Shutting this lever draws a drive into its socket and opening it pries the drive out, by at least 4.2 mm against up to 45 N. In mm from the middle of the drive carrier's underside at the housing's front edge (x right, y back, z up), it turns on an upright 2 mm pin at x 32.5, y −15, in a slot of the carrier from z 2.2 to 13.6. Beside it, the fixed bay wall (x 38.95 to 39.95) has a bar from y −17.2 to −15.2, with a window behind it from z 3.9 to 10.5. A button's hook near x −18, y −17 must hold it shut. A spring of 0.5 mm wire round the pin, 4.5 mm wide from z 9.9 to 12.5, pushes it open with a 12 mm leg that points left at y −17, until a post of the carrier (x 27.5 to 30.5, y −11 to −6.5, up to z 9.4) stops it at 42°. Air vents lie behind it from x −12.6 to 24.6, and it needs a place for a label. The carrier is 15.8 high. One finger works it from the front, 100,000 pieces a year.

The short end takes the force, so I cast the lever in zinc, paint it, and work it like a gear tooth on the bay's bar. A heel behind the bar draws the drive in; a toe before it pushes the drive out. The bar lies 7 mm from the pin, so a swing of 42° gives about 7 × sin 42° = 4.7 mm, less a little play. The tip is 53 mm from the pin, and 45 N at the bar needs 45 × 7 / 53, about 6 N.

The heel is 4.6 mm high and passes the window with 1 mm to spare above and below. Hub and toe fill the carrier's slot with about 0.2 mm of play, which keeps the lever from shifting along its pin. Four windows 8.6 mm high let air through to the vents, beside a recessed label field. A barbed finger near the tip meets the button's hook. The die parts at half height, with one slide for windows and label.

The part in FreeCAD (millimetres):

```python
"""Carrier lever. Heel and toe straddle the bay's bar like two teeth: shutting draws the drive into its socket, opening pries it out, by 4.5 mm."""

import math

import FreeCAD as App
import Part
from FreeCAD import Vector

DRAFT = 1
PIN_D = 2
CARRIER_HALF = 39.5
CARRIER_H = 15.8
NOSE_Y = -21
NOSE_SLOT = (2.2, 13.6)
LEVER_PIVOT = (32.5, -15)
LEVER_SWING = 42
LEVER_BACK = 4.1
LEVER_STOP = 2
LEVER_PLAY = 0.2
HEEL = 8.1
HEEL_Z = (4.9, 9.5)

UP = Vector(0, 0, 1)


def polygon(points):
    """The flat face within a closed outline."""
    return Part.Face(Part.makePolygon(points + [points[0]]))


def level(z, points):
    """An outline in the x-y plane at z."""
    return [Vector(x, y, z) for x, y in points]


def across(y, points):
    """An outline in the x-z plane at y."""
    return [Vector(x, y, z) for x, z in points]


def drafted(corners, height):
    """A prism that narrows upwards by DRAFT; its outline runs counterclockwise, and its inner corners become cones."""
    inset = height * math.tan(math.radians(DRAFT))
    count = len(corners)
    inward = []
    for i in range(count):
        way = corners[(i + 1) % count] - corners[i]
        inward.append(Vector(-way.y, way.x, 0).normalize())

    faces = [polygon(corners)]
    ends, starts, arcs = [], [], []
    for i, corner in enumerate(corners):
        a, b = inward[i - 1], inward[i]
        top = corner + UP * height
        if a.cross(b).z < 0:
            end, start = top + a * inset, top + b * inset
            middle = top + (a + b).normalize() * inset
            arcs.append(Part.Arc(end, middle, start).toShape())
            angle = math.degrees(a.getAngle(b))
            faces.append(Part.makeLine(corner, start).revolve(corner, UP, angle))
        else:
            end = start = top + (a + b) * (inset / (1 + a.dot(b)))
            arcs.append(None)
        ends.append(end)
        starts.append(start)

    rim = []
    for i in range(count):
        j = (i + 1) % count
        if arcs[i]:
            rim.append(arcs[i])
        rim.append(Part.makeLine(starts[i], ends[j]))
        faces.append(polygon([corners[i], corners[j], ends[j], starts[i]]))
    faces.append(Part.Face(Part.Wire(rim)))
    return Part.makeSolid(Part.Shell(faces))


def make_lever_cores():
    """The lever's four windows and its label field."""
    label = [(18, 3.6), (30, 3.6), (30, 11.8), (16, 11.8), (16, 5.6)]
    cores = [polygon(across(NOSE_Y - 2, label)).extrude(Vector(0, 1, 0))]
    for x0, x1 in ((-13.8, -8.6), (-7, -1), (0.6, 6.6), (8.2, 12.8)):
        window = Part.makeBox(x1 - x0, 4, 8.6, Vector(x0, NOSE_Y - 2, CARRIER_H / 2 - 4.3))
        along_y = [e for e in window.Edges if abs(e.tangentAt(e.FirstParameter).y) > 0.99]
        cores.append(window.makeFillet(0.6, along_y))
    return cores


(px, py), mid, back = LEVER_PIVOT, CARRIER_H / 2, LEVER_PIVOT[1] - LEVER_BACK
front, high, between = back - 3.5, mid - 0.2, mid - NOSE_SLOT[0] - 0.08 - LEVER_PLAY
about = lambda points: [(px + x, py + y) for x, y in points]

face = [(px + 6.1, back), (-20.4, back), (-20.4, back - 1.2), (-16, back - 2.2), (12.8, back - 2.2), (13.2, front), (px + 2.9, front)]
lever = drafted(level(mid, face), high)

# bevel along the label's block
bevel = [Vector(0, front, mid + high), Vector(0, front + 1.3, mid + high), Vector(0, front, mid + high - 1.3)]
lever = lever.cut(polygon(bevel).extrude(Vector(CARRIER_HALF, 0, 0)))
# and at the tip
tip = [(-20.4, mid + high), (-17, mid + high), (-20.4, mid + high - 1.5)]
lever = lever.cut(polygon(across(back, tip)).extrude(Vector(0, -3, 0)))

# the toe, the spring's pad and the hub fill the nose's slot, so that the lever can't shift along its pin
toe = [(-13.5, -4.6), (5.5, -4.6), (6.8, -3.5), (6.85, -3.1), (2.4, -1.5), (1, -2.3), (-13.5, -2.3)]
lever = lever.fuse(drafted(level(mid, about(toe)), between))
lever = lever.fuse(lever.mirror(Vector(0, 0, mid), UP))
hub = Part.makeCone(
    3.2 - between * math.tan(math.radians(DRAFT)), 3.2, between, Vector(px, py, mid - between)
)
lever = lever.fuse(hub)

# heel and barbed finger
swing = math.radians(-LEVER_SWING)
tail = [
    (-LEVER_STOP * math.cos(swing) - y * math.sin(swing), -LEVER_STOP * math.sin(swing) + y * math.cos(swing))
    for y in (8, 0)
]
heel_height = HEEL_Z[1] - HEEL_Z[0]
heel = polygon(
    level(HEEL_Z[0], about([(0, 0), (HEEL, 0), (HEEL, 1.2), (HEEL - 1.5, 2.6), *tail]))
).extrude(UP * heel_height)
heel = heel.fuse(Part.makeCylinder(3.2, heel_height, Vector(px, py, HEEL_Z[0])))
finger = polygon(
    level(
        HEEL_Z[0],
        [(-17.2, back - 1), (-15.2, back - 1), (-15.2, -14.4), (-17.2, -14.4), (-18.6, -16.6), (-18.6, -17.1), (-17.2, -17.1)],
    )
).extrude(UP * heel_height)
lever = lever.fuse(heel).fuse(finger).removeSplitter()

for core in make_lever_cores():
    lever = lever.cut(core)
lever = lever.cut(Part.makeCylinder(PIN_D / 2 + 0.06, CARRIER_H, Vector(px, py, 0)))

result = lever.removeSplitter()
Part.show(result)
```
